Job: carry a round belt between the front and rear axles of a toy car, one belt on each side, with equal speed at both ends. Four per car, 400,000 a year.

The belt is endless rubber, 1.2 mm thick and 196 mm long when slack. The axles are 82 mm apart with no tensioner, so your diameter sets the stretch; aim for 5 to 12%. Each belt may have to pass 5 mN m.

The axle is a plain rod of 1.99 to 2.02 mm. Measured from the car's middle, the deck's edge is at 25, and the deck lies only 4.3 above the axle. The wheel's inner face is at 35, and the pulley should butt against it there. Leave at least 0.3 between the turning rim and the spokes. Keep the radius under 15 for ground clearance. Pupils push it on by hand.

The belt must stretch by 5 to 12%, which puts its centre circle between 13.3 and 17.7 mm. I take 15.5: 2 x 82 + π x 15.5 = 212.7 mm, or 8.5%.

The groove's floor has a radius of 0.65 around the 0.6 radius belt, and its sides open to 2.4 at the 18 mm rim, so the belt finds its seat. PP is tough enough for a hub that stays stretched on its axle. Two slides form the groove, and the mould's halves form the faces.

The rim is 4 wide and the hub 5 long, so the hub touches the wheel while the rim stays 0.5 away. Both lie outside the deck's edge. The faces are sunk 0.5 inside the rim. In the bore, a 2.05 guide leads to 2.5 mm of grip at 1.93, which keeps the push short.

The part in build123d (millimetres):

```python
"""Pulley. Its axle lies on z; z = 0 is the middle of its width, 32.5 from the car's middle, and +z points to the wheel. The axle enters at z = -2.5."""

from build123d import *

LEAD_IN = 0.3
AXLE_D = 2
GUIDE_BORE = 2.05  # a hub slides on along its guide and grips only beyond it, so that a hand can press it
PULLEY_FIT = (1.93, 2.5)
PULLEY_D, PULLEY_W = 18, 4
PULLEY_HUB_D, PULLEY_HUB_L = 5, 5
PULLEY_RIM, PULLEY_RECESS = 1.6, 0.5
GROOVE_W, GROOVE_R, GROOVE_WRAP = 2.4, 0.65, 144
BELT_D, BELT_CIRCLE = 1.2, 15.5


def press_bore(length, bore, grip, lip=0):
    """A hub's bore up from z = 0: lead-in, guide, grip and, where the shaft ends inside, a lip that stops it."""
    r, guide, end = bore / 2, GUIDE_BORE / 2, length - lip
    mouth = [(guide, LEAD_IN), (guide, end - grip - LEAD_IN), (r, end - grip)] if grip < end else [(r, LEAD_IN)]
    shaft_end = AXLE_D / 2 - LEAD_IN
    seat = [(r, end - r + shaft_end), (shaft_end, end), (shaft_end, length)] if lip else [(r, length)]
    with BuildPart(mode=Mode.PRIVATE) as room:
        with BuildSketch(Plane.XZ):
            Polygon((0, 0), (mouth[0][0] + LEAD_IN, 0), *mouth, *seat, (0, length), align=None)
        revolve(axis=Axis.Z)
    return room.part


def pulley_bore():
    return Pos(0, 0, -PULLEY_HUB_L / 2) * press_bore(PULLEY_HUB_L, *PULLEY_FIT)


rim, face, hub = PULLEY_D / 2, PULLEY_W / 2, PULLEY_HUB_D / 2
web, floor = face - PULLEY_RECESS, (BELT_CIRCLE - BELT_D) / 2
half = [(0, PULLEY_HUB_L / 2), (hub, PULLEY_HUB_L / 2), (hub, web), (rim - PULLEY_RIM - PULLEY_RECESS, web), (rim - PULLEY_RIM, face), (rim, face), (rim, GROOVE_W / 2)]
with BuildPart() as pulley:
    with BuildSketch(Plane.XZ):
        with BuildLine():
            Polyline(*half[::-1], *[(r, -z) for r, z in half])
            seat = CenterArc((floor + GROOVE_R, 0), GROOVE_R, 180 - GROOVE_WRAP / 2, GROOVE_WRAP)
            Line(seat @ 0, (rim, GROOVE_W / 2))
            Line(seat @ 1, (rim, -GROOVE_W / 2))
        make_face()
    revolve(axis=Axis.Z)
    add(pulley_bore(), mode=Mode.SUBTRACT)

result = pulley.part
```
